We need the lower half of a slide-in drone battery's case. Datum: z 0 at the pack's mid-height, where the upper half meets it; x from the centreline; y toward the tail, along which the pack slides out. Sizes in mm.

Outside: the tunnel guides the pack at x ±16.9, on rails at z -13.45. Its roof is 13.65 above mid-height. The plug's face is at y -28.2 and the tunnel's mouth at y 77; the sill there has a notch 2 wide and 1.4 deep at x 7.7. The pack must not enter upside down. Behind the mouth there is room for a grip.

Inside, shared with the upper half: two stacked cells, each 30 x 88 x 11.3, from y -18.5; a 30 x 23.6 x 1.2 board at y -21.7 to -20.5; an 18 x 7 socket in front of it. Two 8 high side latches have hooks at y 71.8 to 75.2 and buttons at y 81 ±2.1, with 3.6 springs pushing outward from x ±5 with up to 5 N.

50,000 a year.

The case takes knocks whenever the pack is handled, so it is PC-ABS, injection moulded and parted at the rim. That rim is plain and flat, to be welded to the upper half; a peg and a hole line the two up.

The tunnel and the cells leave little between them, which sets a 1.1 mm wall: 33.6 mm outside and about 31 mm inside for the 30 mm cells. Behind the mouth the case widens to 42 mm as a grip, which also houses the latches.

A rib 1.2 mm wide and high runs under the case at x 7.7. The right way up it passes the sill's notch. Upside down it meets the tunnel's roof, which leaves only 0.3 mm over the pack.

Inside, slots hold the board's edges, a cross wall stops the cells at y 70, and two ribs take the springs. The windows for socket, hooks and buttons are open at the rim and lean 3°, so the mould needs no slides.

The part in build123d (millimetres):

```python
"""Battery half."""

import functools
import math
from build123d import *

DRAFT, SHUT_OFF = 0.7, 3  # the edges of a window lean further where the mould's halves shut on each other
CORNER = 0.6
SMALL_CORNER = 0.5
BOSS = 4.0
PILOT = 1.35
TAIL = 77
PACK_THICK = 1.2
PACK_BOARD_Y = -20.5
CELL_TAB = (5, 0.2)
TAB_X = 11
PACK_HALF, PACK_HEIGHT, PACK_WALL, PACK_NOSE, PACK_TAIL, PACK_HEAD = 16.8, 26.7, 1.1, -27, 85, 21
PACK_KEY = (7.7, 1.2, 1.2)  # place, width and height of a rib under the case: upside down it stops at the tunnel's mouth
LATCH_HEIGHT = 8
LATCH_Y = 81
LATCH_RIB = 5
CUT = Mode.SUBTRACT


def outline(corners, z=0.0, inset=0.0):
    """A closed outline at height z through corners (x, y, radius), moved in by inset."""
    if sum(a[0] * b[1] - a[1] * b[0] for a, b in zip(corners, [*corners[1:], corners[0]])) < 0:
        corners = corners[::-1]
    points, turns, edges = [Vector(c[0], c[1], z) for c in corners], [], []
    for k, (point, corner) in enumerate(zip(points, corners)):
        into, out = (point - points[k - 1]).normalized(), (points[(k + 1) % len(points)] - point).normalized()
        half = math.atan2(into.cross(out).Z, into.dot(out)) / 2
        left, convex = Vector(-(into + out).Y, (into + out).X).normalized(), math.copysign(1, half)
        point = point + left * (inset / math.cos(half))
        radius = max(corner[2] - inset * convex, 0.2) if len(corner) > 2 and corner[2] else 0
        run = radius * math.tan(abs(half))
        turns.append((point - into * run, point + left * (convex * radius * (1 / math.cos(half) - 1)), point + out * run))
    for turn, following in zip(turns, [*turns[1:], turns[0]]):
        if (turn[0] - turn[2]).length > 1e-6:
            edges.append(Edge.make_three_point_arc(*turn))
        edges.append(Edge.make_line(turn[2], following[0]))
    return Wire(edges)


def rect(x0, x1, y0, y1, radius=0.0):
    return [(x0, y0, radius), (x1, y0, radius), (x1, y1, radius), (x0, y1, radius)]


def flipped(corners):
    return [(-c[0], *c[1:]) for c in corners[::-1]]


def both(half):
    """A whole outline from its +x half."""
    return [*half, *(c for c in flipped(half) if c[0])]


def lean(height, draft=DRAFT):
    return abs(height) * math.tan(math.radians(draft))


def tiers(corners, *levels):
    """A solid through one outline at several levels (z, inset): drafts and chamfers."""
    return Solid.make_loft([outline(corners, z, inset) for z, inset in levels], ruled=True)


def slab(corners, z0, z1, inset=0.0, draft=DRAFT):
    """An outline extruded from z0 to z1, narrowing by its draft on the way."""
    if not draft:
        return Solid.extrude(Face(outline(corners, z0, inset)), (0, 0, z1 - z0))
    return tiers(corners, (z0, inset), (z1, inset + lean(z1 - z0, draft)))


def spun(profile, at=(0, 0)):
    """A profile of (radius, z) revolved about an upright axis."""
    face = Face(Wire.make_polygon([(at[0] + r, at[1], z) for r, z in profile]))
    return Solid.revolve(face, 360, Axis((*at, 0), (0, 0, 1)))


def drum(at, *levels):
    """A round solid through levels (z, diameter)."""
    return spun([(0, levels[0][0]), *((d / 2, z) for z, d in levels), (0, levels[-1][0])], at)


def boss(at, root, tip, d=BOSS):
    """A drafted boss, d across at its tip."""
    return drum(at, (root, d + 2 * lean(tip - root)), (tip, d))


def hole(at, mouth, floor, d=PILOT, lead=0.3):
    """A blind hole with a lead-in; a deep one has draft, and is d across 2.5 mm below its mouth."""
    way, deep = math.copysign(1, floor - mouth), abs(floor - mouth) > 3.5 * d
    wider, narrower = (2 * lean(length, 0.55) * deep for length in (2.5 - lead, abs(floor - mouth) - 2.5))
    return drum(at, (mouth - way * 0.1, d + 2 * lead + 0.2), (mouth + way * lead, d + wider), (floor, d - narrower))


def floor_of(room):
    return room.faces().group_by(Axis.Z)[0]


def rounded(room, face_of, radius=CORNER):
    """The room in a moulding, with a radius all round its floor or its ceiling."""
    room = room.solid()
    return room.fillet(radius, face_of(room).edges())


def pair(*solids):
    """These, and their like on the other side."""
    return [*solids, *(s.mirror(Plane.YZ) for s in solids)]


def pack_plan(head_radius):
    return both([(PACK_HALF, PACK_NOSE, 2), (PACK_HALF, TAIL + 0.2, SMALL_CORNER), (PACK_HEAD, TAIL + 0.2, head_radius), (PACK_HEAD, PACK_TAIL, head_radius)])


def pack_room(wall):
    return slab(pack_plan(1.9), 0.1, -PACK_HEIGHT / 2 + wall, wall)


def pack_windows():
    low = -LATCH_HEIGHT / 2 - 0.15
    socket = slab(rect(-9.35, 9.35, PACK_NOSE - 1, PACK_NOSE + 2), 0.2, -3.7, draft=SHUT_OFF)
    return [socket, *pair(*(slab(plan, 0.2, low, draft=SHUT_OFF) for plan in (rect(15, 18, 71.45, 75.95), rect(18.5, 23, LATCH_Y - 2.55, LATCH_Y + 2.55))))]


@functools.cache
def make_battery_lid():  # the shape that both halves share, before the key is added; they are welded rim to rim by ultrasound, and drawn as welded, without the bead that melts
    floor = -PACK_HEIGHT / 2
    spring_seats = pair(slab(rect(LATCH_RIB - 1.3, LATCH_RIB + 0.15, LATCH_Y - 3, PACK_TAIL - 0.6), floor + 0.5, 0))
    board_slot = pair(*(slab(rect(TAB_X + CELL_TAB[0] / 2 + 0.9, PACK_HALF - 0.5, y, y + 1.2), floor + 0.5, -5) for y in (PACK_BOARD_Y + 0.1, PACK_BOARD_Y - PACK_THICK - 1.3)))
    cell_stop = slab(rect(-PACK_HALF + 0.5, PACK_HALF - 0.5, 70, 71.2), floor + 0.5, -5)
    posts = [boss((x, 74.5), floor + 0.5, 0, 3.4) for x in (-6, 6)]
    with BuildPart() as half:
        add(tiers(pack_plan(1.4), (0, 0), (floor + 0.6, lean(floor)), (floor, lean(floor) + 0.6)))
        add(rounded(pack_room(PACK_WALL).cut(*spring_seats, *board_slot, cell_stop, *posts), floor_of, SMALL_CORNER), mode=CUT)
        add(drum((6, 74.5), (0, 1.6), (1.2, 1.6), (1.5, 1.2)))  # a peg and its hole locate the halves
        add([hole((-6, 74.5), 0, -8, 1.7), *pack_windows()], mode=CUT)
    return half.part


place, width, height = PACK_KEY
floor = -PACK_HEIGHT / 2
with BuildPart() as half:
    add(make_battery_lid())
    add(slab(rect(place - width / 2, place + width / 2, PACK_NOSE + 1.5, TAIL, 0.5), floor + 0.1, floor - height))

result = half.part
```
